A robot's neck shaft carries a plastic gear that drives a steel plate above it through three pegs; a nut must clamp the stack without squeezing the gear. This part takes the nut's force past the gear and centres it. The shaft's thread is M20 x 1.5. The gear's web is 3 mm thick with a 26.1 mm bore, and sits 3 mm below the steel plate. The pegs cross that gap with their inner sides 19.5 mm from the axis. A washer of 37 mm outside diameter lies under the hub. The gear may shrink or swell with the room's temperature. One per robot, 1,000 a year.

Plastic under a tight nut creeps until the nut is loose, so the force needs a metal path. This hub is a flanged ring turned from 6061 bar and parted off.

Its 26 mm spigot is 3.2 mm long, against 3 mm of gear web. When the nut is tight the washer sits on the spigot's end, and the gear keeps 0.2 mm of play between washer and flange. In the bore it has 0.1 mm, so it stays centred but free.

The flange is 3 mm thick and fills the gap up to the steel plate. At 36 mm across it leaves 1.5 mm to the pegs, which carry the torque, so the hub needs no key. A plain 20.1 mm bore slips over the shaft's thread. A small chamfer at the spigot's end guides the gear on.

The model, in CadQuery:

```python
"""Gear hub."""

import cadquery as cq

YAW = dict(thread=20)
GEAR_WEB = 3
GEAR_HUB = (36, 3, 26, GEAR_WEB + 0.2)  # flange and spigot: the yaw nut clamps this hub, and not the gear


def turned(outside, inside):
    """A round piece from its outer and inner profiles of (diameter, z), both rising."""
    points = [(d / 2, z) for d, z in (*outside, *inside[::-1])]
    return cq.Workplane("XZ").polyline(points).close().revolve(360, (0, 0), (0, 1))


GEAR_HUB_PROFILE = [(GEAR_HUB[2] - 0.8, -GEAR_HUB[3]), (GEAR_HUB[2], 0.4 - GEAR_HUB[3]), (GEAR_HUB[2], 0), (GEAR_HUB[0], 0), (GEAR_HUB[0], GEAR_HUB[1])]
GEAR_HUB_BORE = YAW["thread"] + 0.1

result = turned(GEAR_HUB_PROFILE, [(GEAR_HUB_BORE, -GEAR_HUB[3]), (GEAR_HUB_BORE, GEAR_HUB[1])])
```
